- Four chokes stand in a row on a converter's water-cooled floor. Clips on both sides of the row hold their cores down: one at each gap and one at each end.
- Datum: on the floor, in the row's centre line, midway between two chokes. x points across the row, y along it, z up.
- Cores: square edged, top at z 50, outer face at x 53, ends at y ±2. The end clips hold one core only.
- Floor: M5 thread at x 66.5, y 0.
- Copper leads leave each choke's middle, no nearer than y ±30.
- Beyond the cores, other units on the floor begin at x 73 within y ±17.
- Load: each choke weighs about 2.8 kg, 140 N at 5 g, and the thermal pad under it pushes up with about 190 N (both estimates). Four clips share one choke and a clip between two serves both, so it bears up to 165 N.
- Sealed, dry box; alternating magnetic field.
- 3,000 a year.

One Z-shaped clip reaches over two cores at once, so each gap needs a single screw on either side of the row.

- **Material:** 304 sheet, 2 mm. It needs no coating and is not magnetic, so it does not draw the chokes' field.
- **Process:** cut by laser, folded twice and drilled 5.5 mm for the M5 screw.
- **Width:** 30 mm, which gives 13 mm of grip on each core and stays 15 mm clear of the leads.
- **Top arm:** it lies on the cores from x 42 to their edge, 11 mm.
- **Riser:** 3.2 mm off the cores, because the 3 mm inside radius of the fold would otherwise ride on their square edge.
- **Foot:** flat on the floor, ending at x 72.5, just short of the next units.
- **Strength:** as the arm lifts, the cores bear on it at x 53, 13.5 mm from the screw. Through the hole that gives 165 × 13.5 / (24.5 × 2² / 6) = 136 MPa, below the yield of about 210 MPa.

CAD program (FreeCAD, mm):

```python
"""Choke clip."""

import math
import FreeCAD as App
import Part
from FreeCAD import Vector

Z = Vector(0, 0, 1)
BEND_RATIO = 1.5  # inside radius, in walls
CHOKE_CLIP_HOLE = Vector(66.5, 0, 2)


def about(middle, size):
    return middle - size / 2, middle + size / 2


def bore(shape, at, way, d, depth):
    return shape.cut(Part.makeCylinder(d / 2, depth, at, way))


def rounded_line(points, bends):
    """Straights through the points, joined by arcs."""
    edges, start = [], points[0]
    for before, corner, after, bend in zip(points, points[1:], points[2:], bends):
        a, b = (before - corner).normalize(), (after - corner).normalize()
        half = a.getAngle(b) / 2
        reach = bend / math.tan(half)
        crown = (a + b).normalize() * (bend / math.sin(half) - bend)
        edges.append(Part.LineSegment(start, corner + a * reach).toShape())
        edges.append(Part.Arc(corner + a * reach, corner + crown, corner + b * reach).toShape())
        start = corner + b * reach
    return edges + [Part.LineSegment(start, points[-1]).toShape()]


def folded(line, t, ys):
    """A strip along a Z-shaped centre line of (x, z), folded square at each corner."""
    (x_start, top), (x_web, _), (_, foot), (x_end, _) = line
    inside = BEND_RATIO * t
    outside = inside + t

    def side(offset, bends):
        return rounded_line([
            Vector(x_start, ys[0], top + offset),
            Vector(x_web + offset, ys[0], top + offset),
            Vector(x_web + offset, ys[0], foot + offset),
            Vector(x_end, ys[0], foot + offset),
        ], bends)

    edges = side(t / 2, (outside, inside)) + side(-t / 2, (inside, outside))
    for x, z in (line[0], line[-1]):
        edges.append(Part.makeLine(Vector(x, ys[0], z - t / 2), Vector(x, ys[0], z + t / 2)))
    profile = Part.Face(Part.Wire(Part.sortEdges(edges)[0]))
    return profile.extrude(Vector(0, ys[1] - ys[0], 0))


CLEARANCE = {3: 3.4, 4: 4.5, 5: 5.5, 6: 6.6, 8: 9, 10: 11, 12: 13.5}
CHOKE_CLIP = [(42, 51), (57.2, 51), (57.2, 1), (72.5, 1)], 2, about(0, 30)

clip = folded(*CHOKE_CLIP)
clip = bore(clip, CHOKE_CLIP_HOLE, -Z, CLEARANCE[5], CHOKE_CLIP[1])

result = clip
Part.show(result)
```
